The menu of a desktop 3D printer is worked with one rotary control, turned to choose and pressed to confirm. This is its knob.

- Shaft: 6 mm, knurled, square to the panel; its end stands 6.6 mm above the panel's face. It passes an 8 mm hole.
- Pressing moves the shaft inward by about half a millimetre. The knob must not touch the panel then.
- The nearest panel edge is 14.5 mm from the shaft's axis, and the knob should not overhang it.
- A reset key, flush with the panel, stops every drive. Its middle is 18.2 mm from the shaft's axis, and a finger must reach it however the knob stands.
- It has to go on and come off by hand, without a screw, since the panel's cover comes off over the shaft.
- It should turn with one fingertip as well as with two fingers.
- Shafts vary by a few hundredths of a millimetre.
- Classroom use; 60,000 a year.

A plain printed bore would be loose on one shaft and split on the next. The bore therefore sits in a ring cut into three spring fingers, 5.6 long with walls of about 1.1, and a 1 mm gap round them lets them give. Only a band 1.8 mm long near the mouth grips, at 5.92 on a 6 mm shaft. Above that the bore is relieved, so the knob pushes on easily.

The shaft's end meets the bore's floor at 5.6 deep. The knob then stands 1 mm above the panel, twice the switch's stroke.

For a single fingertip, three lobes reach out to 13 mm from a 14 mm round body. They stay inside the panel's edge. A lobe that points at the reset key covers the key's near rim but ends 5 mm short of its middle, so the far half stays free for a finger. The knob is 9 high, with its upper edges broken by 0.6.

It is printed in PETG, lying on its outer face. The fingers point upward, and neither they nor the gap needs support.

The model, in build123d:

```python
"""Knob."""

import math
from functools import cache
from build123d import *

KNOB_SEAT = 5.6
KNOB_BORE, KNOB_GRIP, FINGER_D, FINGER_GAP = 5.92, 2.4, 8.2, 1  # on the 6 mm knurled shaft


def outline(*corners, r=0):
    """A polygon; a corner's third number, or r, rounds it."""
    with BuildSketch() as sketch:
        add(Face(Wire.make_polygon([c[:2] for c in corners])))
        radii = [c[2] if len(c) > 2 else r for c in corners]
        for radius in set(radii) - {0}:
            fillet([v for v in sketch.vertices() if any(q == radius and math.dist((v.X, v.Y), c[:2]) < 1e-4 for c, q in zip(corners, radii))], radius)
    return sketch.sketch


def turned(*profile, at=Location(), mode=Mode.ADD):
    """Revolves (radius, z) corners about the z of a place."""
    revolve(at * Plane.XZ.location * outline(*profile), Axis(at.position, at.z_axis.direction), mode=mode)


@cache
def make_knob():
    """Three spring fingers grip the shaft, so that it goes on and off by hand.

    Origin on the shaft's axis at the knob's inner face, 1 mm above the panel; z points away from the panel.
    """
    with BuildPart() as part:
        with BuildSketch():
            Circle(7)
            with PolarLocations(8, 3, start_angle=90):
                RectangleRounded(10, 3.6, 1)
        extrude(amount=9)
        chamfer(part.edges().group_by(Axis.Z)[-1], 0.6)
        with BuildSketch():
            Circle(FINGER_D / 2 + FINGER_GAP)
            Circle(FINGER_D / 2, mode=Mode.SUBTRACT)
            with PolarLocations(FINGER_D / 2 - 0.6, 3, start_angle=30):
                Rectangle(2.6, FINGER_GAP)
        extrude(amount=KNOB_SEAT, mode=Mode.SUBTRACT)
        r = KNOB_BORE / 2
        turned((0, 0), (r + 0.3, 0), (r, 0.6), (r, KNOB_GRIP), (r + 0.12, KNOB_GRIP + 0.4), (r + 0.12, KNOB_SEAT), (0, KNOB_SEAT), mode=Mode.SUBTRACT)
    return part.part


result = make_knob()
```
